The plastic head of a robot's lamp tower is held down at two points toward the rear. Design the support that stands under each point.

Measured from the top face of the tower's top plate, the underside of the head's fixing pad lies 140 mm up. The plate is 5 mm thick and the pad 3 mm. Each has a 4.5 mm hole on the support's axis, and the two axes are 140 mm apart. The plate's screw goes in from below before the head is fitted, and the head's screw from above afterwards, when nobody can reach inside to hold anything.

Someone may push the head sideways with 70 N, which puts 35 N on each support's top. It is dry inside, with warm air passing. We need 600 a year.

Both screws work along one axis, so a plain bar with a thread in each end is enough. It is sawn to 140 mm from hexagon bar, 10 mm across flats, and tapped M4 12 mm deep at both ends. The flats take a spanner while the lower screw is tightened. After that the upper screw can be driven without a hand inside.

If the head gave no help, 35 N at the top would bend the foot with 35 x 140 = 4.9 N m. A 10 mm hexagon with its tapped hole has a section modulus of about 102 mm³, so the stress is 48 MPa, far below what 6061-T6 yields at.

Tumbling takes off the saw burrs. Indoors the aluminium needs no coating.

CAD program (CadQuery, mm):

```python
"""Head pillar."""

import math

import cadquery as cq

PLATE_T = 5
HEAD_WALL = 3
HEAD_PAD_Z = 1208
PILLAR_AF = 10
CEILING_Z = 1060
TOP_Z = CEILING_Z + PLATE_T
HEAD_PILLAR_L = HEAD_PAD_Z - HEAD_WALL - TOP_Z


def tapped_bar(section, length, thread):
    """A length of stock, tapped three diameters deep at both ends."""
    return (
        section.extrude(length)
        .faces("<Z")
        .workplane()
        .hole(thread, 3 * thread)
        .faces(">Z")
        .workplane()
        .hole(thread, 3 * thread)
    )


length = HEAD_PILLAR_L

section = cq.Workplane("XY").polygon(6, PILLAR_AF / math.cos(math.pi / 6))

result = tapped_bar(section, length, 4)
```
